This lid closes a drone's battery case for good, and is also what a finger pulls on to draw the pack out. Taking the middle of the case's lower front edge as origin (y rearward, z up), the ABS case is 34 x 79 mm with 1.1 mm walls and 1.8 mm outer corners; its rim is at z 15.2, with socket slots up to 9.8 mm wide in the middle of both ends. The pack slides under a roof at z 16.6, but its last 6 mm stands in the open. A 1.5 mm foam pad on the cell has its underside at z 14.2. A charger board, 24 x 12 mm, has its top at z 12.2, centred at y 71.5; it must not lift, and sheds 0.35 W. The pull is a few newtons. 100,000 are needed each year.

The case is ABS and never needs opening, so I mould the lid in ABS too and weld it ultrasonically. A ridge along the underside melts into a 0.1 mm seam over the rim, interrupted at the two socket slots.

The plate is 1.1 mm thick and ends at z 16.4, 0.2 mm under the roof. It squeezes the foam from 1.5 to 1.1 mm, which stops the cell from rattling. Two long lips drop 0.9 mm inside the case walls with 0.1 mm of room and centre the lid for welding. At the rear, two ribs reach down to the charger board and hold it on its seat, and five slots of 13 x 1.3 mm above it let its heat out. With the pack in the drone, the roof covers all but their last 2.5 mm, so the pack should be charged outside it.

The finger needs an edge, so a lip 22 mm wide rises 2 mm at the very end. It stands within the last 2 mm of the pack, outside the roof, and so doesn't stop the pack from sliding home.

The part in FreeCAD (millimetres):

```python
"""Battery lid, as welded. As moulded it has, instead of the 0.1 mm seam drawn here, a right-angled ridge 0.3 mm high over the middle of the case's rim."""

import math
import FreeCAD as App
import Part
from FreeCAD import Vector

TAIL = 65.5
PACK_WIDTH, PACK_HEIGHT, PACK_FRONT, PACK_WALL = 34, 16.4, -7.5, 1.1
PACK_GRIP = 6  # the pack stands so far out of the drone's tail, to be pinched between the lid's lip and a latch in the case's underside
PACK_LENGTH = TAIL + PACK_GRIP - PACK_FRONT
CHARGER_Z, CHARGER_Y = 11.2, PACK_LENGTH - 7.5


def outline(plan, z, inset=0):
    """The rounded rectangle plan (x0, x1, y0, y1, radius) at height z, with its edges moved in by inset."""
    x0, x1, y0, y1, r = plan
    x0, x1, y0, y1, r = x0 + inset, x1 - inset, y0 + inset, y1 - inset, r - inset
    m = r * (1 - math.sqrt(0.5))
    return Part.Wire([
        Part.LineSegment(Vector(x0 + r, y0, z), Vector(x1 - r, y0, z)).toShape(),
        Part.Arc(Vector(x1 - r, y0, z), Vector(x1 - m, y0 + m, z), Vector(x1, y0 + r, z)).toShape(),
        Part.LineSegment(Vector(x1, y0 + r, z), Vector(x1, y1 - r, z)).toShape(),
        Part.Arc(Vector(x1, y1 - r, z), Vector(x1 - m, y1 - m, z), Vector(x1 - r, y1, z)).toShape(),
        Part.LineSegment(Vector(x1 - r, y1, z), Vector(x0 + r, y1, z)).toShape(),
        Part.Arc(Vector(x0 + r, y1, z), Vector(x0 + m, y1 - m, z), Vector(x0, y1 - r, z)).toShape(),
        Part.LineSegment(Vector(x0, y1 - r, z), Vector(x0, y0 + r, z)).toShape(),
        Part.Arc(Vector(x0, y0 + r, z), Vector(x0 + m, y0 + m, z), Vector(x0 + r, y0, z)).toShape(),
    ])


def slab(plan, z0, z1, inset=0, draft=0):
    """That outline at z0, drawn out to z1 (up or down), narrowing by the draft."""
    if not draft:
        return Part.Face(outline(plan, z0, inset)).extrude(Vector(0, 0, z1 - z0))
    narrowing = abs(z1 - z0) * math.tan(math.radians(draft))
    return Part.makeLoft([outline(plan, z0, inset), outline(plan, z1, inset + narrowing)], True, True)


def box(x0, x1, y0, y1, z0, z1):
    return Part.makeBox(x1 - x0, y1 - y0, z1 - z0, Vector(x0, y0, z0))


def pair(shape):
    return [shape, shape.mirror(Vector(0, 0, 0), Vector(1, 0, 0))]


def vent(x, y, length, width, z0, z1):
    """A round-ended slot along y, centred on (x, y)."""
    r = width / 2
    a, b = y - length / 2 + r, y + length / 2 - r
    wire = Part.Wire([
        Part.LineSegment(Vector(x + r, a, z0), Vector(x + r, b, z0)).toShape(),
        Part.Arc(Vector(x + r, b, z0), Vector(x, b + r, z0), Vector(x - r, b, z0)).toShape(),
        Part.LineSegment(Vector(x - r, b, z0), Vector(x - r, a, z0)).toShape(),
        Part.Arc(Vector(x - r, a, z0), Vector(x, a - r, z0), Vector(x + r, a, z0)).toShape(),
    ])
    return Part.Face(wire).extrude(Vector(0, 0, z1 - z0))


PACK_PLAN = (-PACK_WIDTH / 2, PACK_WIDTH / 2, 0, PACK_LENGTH, 1.8)
PACK_RIM = PACK_HEIGHT - PACK_WALL
MELT = 0.1


def lid_plate():
    lid = slab(PACK_PLAN, PACK_RIM, PACK_HEIGHT)
    lid = lid.makeFillet(0.3, [e for e in lid.Edges if e.CenterOfMass.z > PACK_HEIGHT - 0.01])
    # lips inside the case's rim, ribs that hold the charger down, the finger's lip, and vents over the charger
    parts = pair(box(PACK_WIDTH / 2 - 2.3, PACK_WIDTH / 2 - 1.2, 1.7, PACK_LENGTH - 1.7, PACK_RIM - 0.9, PACK_RIM))
    parts += pair(box(9.4, 10.5, CHARGER_Y - 5, PACK_LENGTH - 1.2, CHARGER_Z + 1, PACK_RIM))
    parts += pair(box(9.4, 10.5, 1.2, 5, PACK_RIM - 0.9, PACK_RIM))
    parts.append(slab((-11, 11, PACK_LENGTH - 1.9, PACK_LENGTH - 0.5, 0.5), PACK_HEIGHT, PACK_HEIGHT + 2, draft=5))
    lid = lid.multiFuse(parts).removeSplitter()
    vents = [vent(3.4 * k, CHARGER_Y - 2.5, 13, 1.3, PACK_RIM - 0.5, PACK_HEIGHT + 0.5) for k in range(-2, 3)]
    return lid.cut(vents)


def weld_bead(height, half_width):
    """A ridge under the lid, all along the case's rim but for the slots of the two sockets."""
    bead = slab(PACK_PLAN, PACK_RIM, PACK_RIM - height, PACK_WALL / 2 - half_width)
    bead = bead.cut(slab(PACK_PLAN, PACK_RIM, PACK_RIM - height, PACK_WALL / 2 + half_width))
    return bead.cut(box(-5, 5, -1, PACK_LENGTH + 1, 0, PACK_HEIGHT))


result = lid_plate().fuse(weld_bead(MELT, PACK_WALL / 2)).removeSplitter()
Part.show(result)
```
